One short steel-to-steel link is needed a year, between the knee connector and the thigh frame of a display leg. Both neighbours are mild steel and will be welded to it.

Take the connector's end face as datum. It is 24 mm across, with an 8.2 mm hole in an 8 mm thick wall. The thigh's lower face is parallel to it, 30.5 mm above. There an 8.2 mm hole runs through three layers that must be lined up before welding: a 3 mm disc, a 3 mm plate and a 2 mm tube wall.

The connector's holes for its clamping screws are tapped after welding, but its axis must already lie on the thigh's.

A hand pushing sideways on the knee loads the link with about 25 Nm in bending and 40 Nm in torsion. It stays indoors, painted and visible.

The link must hold 30.5 mm between two faces and centre four pieces while they are welded. I make it from S235 hexagon bar with an 8 mm spigot turned on each end. The shoulders set the distance, and the 0.2 mm of play lets the spigots slide in.

The upper spigot is 8 mm long, so it reaches through disc, plate and tube wall. The lower one needs only to centre the connector, and 4 mm of its 8 mm wall is enough. Both ends have 0.5 mm chamfers.

The bar is 20 mm across flats. Its corners measure 23.1 mm, so they stay on the connector's 24 mm face with a ledge for the weld along each flat; a 22 mm hexagon would overhang. Bending gives 25 Nm / 833 mm³ = 30 MPa, and torsion about 27 MPa.

CAD program (OpenSCAD, mm):

```openscad
// Right stub.

$fn = 96;

WALL = 2;
PLATE_Z = 79;
PLATE_T = 3;
STUB_AF = 20;
// centre the stub in the connector, and in disc, plate and tube wall
SPIGOT_D = 8;
SPIGOT_LOW = 4;
SPIGOT_HIGH = 2 * PLATE_T + WALL;
RECEIVER_L = 22;
LOCK_TOP = 23.5;
LEAD_IN = 0.5;

stub_l = PLATE_Z - PLATE_T - LOCK_TOP - RECEIVER_L;

module hexagon(across, height) {
    linear_extrude(height)
        circle(r = across / 2 / cos(30), $fn = 6);
}

module spigot(d, length, lead_in) {
    r = d / 2;
    rotate_extrude()
        polygon([
            [0, 0],
            [r - lead_in, 0],
            [r, lead_in],
            [r, length - lead_in],
            [r - lead_in, length],
            [0, length]
        ]);
}

union() {
    translate([0, 0, -SPIGOT_LOW])
        spigot(SPIGOT_D, SPIGOT_LOW + stub_l + SPIGOT_HIGH, LEAD_IN);
    hexagon(STUB_AF, stub_l);
}
```
